The camera under our drone sits in a two-part housing; this is the lower part. Datum: aircraft's middle at its shell seam; x to the left, y to the tail, h up, in mm.

The upper part is a lid that meets it at h -22.5. The lid's outline runs through (±6.5, -31.5), (±11.5, -26) and (±11.5, 18). It has screw bosses 3.7 across, ending at h -26.9, at (6.8, -22.5) and (-6.8, 14.3), for 1.7 x 6 screws from below.

The module's board is 19.2 wide, from y -18.8 to 9.4, with its underside at h -27.4. The sensor block in front is 5.8 wide, 3.9 long and 5.6 high, starting at y -29.9. Its lens, 5 across, points forward at h -26 and ends at y -31.9. A microSD card, 11 wide, slides out to the left at y 2, h -26.2 to -25.2.

The lens needs protection from scuffs. 60,000 a year.

A small box with no real load, seen by every customer: ABS, injection moulded, with 1.2 mm walls. It follows the lid's outline and is 7.5 mm deep, to h -30, with a lip 1.3 mm lower at the front.

The board lies on two cross ribs at h -27.4. Two upright cheeks stand 0.05 to 0.1 mm clear on either side of the sensor block and keep the lens straight.

The lens hole is 5.2 mm inside and widens outward. A ring round it stands 1 mm proud of the front wall, so the lens ends 0.6 mm behind it and doesn't touch what the case rubs against. One slide forms hole and ring. The card's notch is open at the top edge, so it needs no slide.

Two low towers meet the lid's bosses. The screw heads sit in wells under the floor.

The model, in FreeCAD:

```python
"""Camera case."""

import math
import FreeCAD as App
import Part
from FreeCAD import Vector

DRAFT = 2                       # degrees, outer faces
CORE_DRAFT = 0.7                # degrees, bosses and ribs
CLEAR_D = 2
WELL_D = 3.7
TOWER_D = 5.7
SEAT = 1.4
RIB = 0.9
LOCATE = 0.1
CAMERA = [(6.5, -31.5), (11.5, -26), (11.5, 18)]                    # x, y
CAMERA_SPLIT, CAMERA_BOTTOM, LENS_H, LENS_D = -22.5, -30, -26, 5
CAMERA_WALL = 1.2
CAMERA_FLOOR = CAMERA_BOTTOM + CAMERA_WALL
CAMERA_SCREWS = [(6.8, -22.5), (-6.8, 14.3)]
CARD = (15, 11, 1)
CARD_Y = 2
LENS_HEAD = (5.8, 3.9, 5.6)                                         # the sensor's block
LENS_RING_D, CAMERA_GROOVES = 6.8, (0.2, 0.5)                       # the grooves' places along each front corner


def slope(degrees):
    return math.tan(math.radians(degrees))


def both_sides(half):
    """An outline that is symmetric about its first coordinate's zero."""
    return [*half, *((-a, b) for a, b in reversed(half))]


def stack(*levels):
    """A faceted solid through outlines (h, [(x, y), ...])."""
    wires = []
    for h, outline in levels:
        points = [Vector(x, y, h) for x, y in outline]
        wires.append(Part.makePolygon(points + points[:1]))
    return Part.makeLoft(wires, True, True)


def post(at, start, end, d, draft=CORE_DRAFT):
    """A round post, d across at the height start, that widens by its draft toward the height end."""
    height = abs(end - start)
    wide = d + 2 * height * slope(draft)
    base, direction = Vector(*at, start), Vector(0, 0, 1 if end > start else -1)
    if draft:
        return Part.makeCone(d / 2, wide / 2, height, base, direction)
    return Part.makeCylinder(d / 2, height, base, direction)


def web(a, b, start, end, thick=RIB, draft=CORE_DRAFT):
    """A straight rib from a to b, thick at the height start, that thickens by its draft toward the height end."""
    a, b = Vector(*a, 0), Vector(*b, 0)
    along = (b - a).normalize()
    across = Vector(-along.y, along.x, 0)
    levels = []
    for h in (start, end):
        more = abs(h - start) * slope(draft)
        corners = [p + along * (way * more) + across * (side * (thick / 2 + more)) for p, way, side in ((a, -1, -1), (b, 1, -1), (b, 1, 1), (a, -1, 1))]
        levels.append((h, [(p.x, p.y) for p in corners]))
    return stack(*levels)


def screw_well(at, seat, mouth):
    """The well in which a screw's head sits under the height seat, and the hole above it."""
    return post(at, seat, mouth, WELL_D).fuse(post(at, seat - 0.5, seat + SEAT, CLEAR_D, 0))


def left_and_right(shape):
    return [shape, shape.mirror(Vector(0, 0, 0), Vector(1, 0, 0))]


def grown(outline, by):
    """A convex outline with each side moved out."""
    points = [Vector(x, y, 0) for x, y in outline]
    n = len(points)
    outward = [(points[(j + 1) % n] - points[j]).normalize().cross(Vector(0, 0, 1)) for j in range(n)]
    moved = []
    for j in range(n):
        mean = (outward[j - 1] + outward[j]) * 0.5
        p = points[j] + mean * (by / mean.dot(mean))
        moved.append((p.x, p.y))
    return moved


def camera_outline(less):
    return grown(both_sides(CAMERA), -less)


def camera_room():
    floor = CAMERA_FLOOR
    room = stack((floor, camera_outline(CAMERA_WALL + 0.3)), (CAMERA_SPLIT, camera_outline(CAMERA_WALL)))
    solids = [post(at, floor + 1.9, floor, TOWER_D - 0.2) for at in CAMERA_SCREWS]
    solids += [web((x, y), (1.6 * x, y), floor + 1.5, floor, 3) for x, y in CAMERA_SCREWS]
    solids += [web((-11, y), (11, y), floor + 1.4, floor, 1.2) for y in (-15, 8)]      # the board lies on these
    # The sensor's block lies between two cheeks
    x, front = LENS_HEAD[0] / 2 + CAMERA_WALL / 2 + LOCATE, CAMERA[0][1]
    solids += left_and_right(web((x, front + 0.5), (x, front + 5), LENS_H + 1, floor, CAMERA_WALL))
    return room.cut(solids)


def camera_card_notch():
    """For a microSD card."""
    return stack(*((h, [(9, CARD_Y - w), (13, CARD_Y - w), (13, CARD_Y + w), (9, CARD_Y + w)])
                   for h, w in ((LENS_H - 0.7, CARD[1] / 2 + 0.4), (CAMERA_SPLIT + 1, CARD[1] / 2 + 0.6))))


def camera_lens_hole():
    return Part.makeCone(LENS_D / 2 + 0.1, LENS_D / 2 + 0.3, 4, Vector(0, CAMERA[0][1] + 1.9, LENS_H), Vector(0, -1, 0))


def camera_wells():
    return [screw_well(at, CAMERA_FLOOR + 1.9 - SEAT, CAMERA_BOTTOM - 1) for at in CAMERA_SCREWS]


front = CAMERA[0][1]
case = stack((CAMERA_BOTTOM, camera_outline(0.3)), (CAMERA_SPLIT, camera_outline(0)))
# Bezel round the lens, and the lip under it
bezel = stack(*((h, both_sides([(w, front - proud), (w + 0.3, front + 0.8)])) for h, w, proud in ((CAMERA_BOTTOM, 4.4, 0.3), (CAMERA_SPLIT, 4.6, 0.6))))
lip = web((-4.6, front + 1.2), (4.6, front + 1.2), CAMERA_BOTTOM - 1.3, CAMERA_BOTTOM, 1.2, DRAFT)
ring = Part.makeCone(LENS_RING_D / 2, LENS_RING_D / 2 - 0.15, 1, Vector(0, front, LENS_H), Vector(0, -1, 0))
case = case.multiFuse([bezel, lip, ring]).removeSplitter()

(x0, y0), (x1, y1) = CAMERA[:2]
grooves = [(x0 + (x1 - x0) * f + 0.1, y0 + (y1 - y0) * f - 0.1) for f in CAMERA_GROOVES]
case = case.cut([tool for at in grooves for tool in left_and_right(post(at, CAMERA_SPLIT - 0.8, CAMERA_BOTTOM - 1, 0.8, 3))])
case = case.cut([camera_room(), camera_card_notch(), camera_lens_hole(), *camera_wells()])

result = case.removeSplitter()
Part.show(result)
```
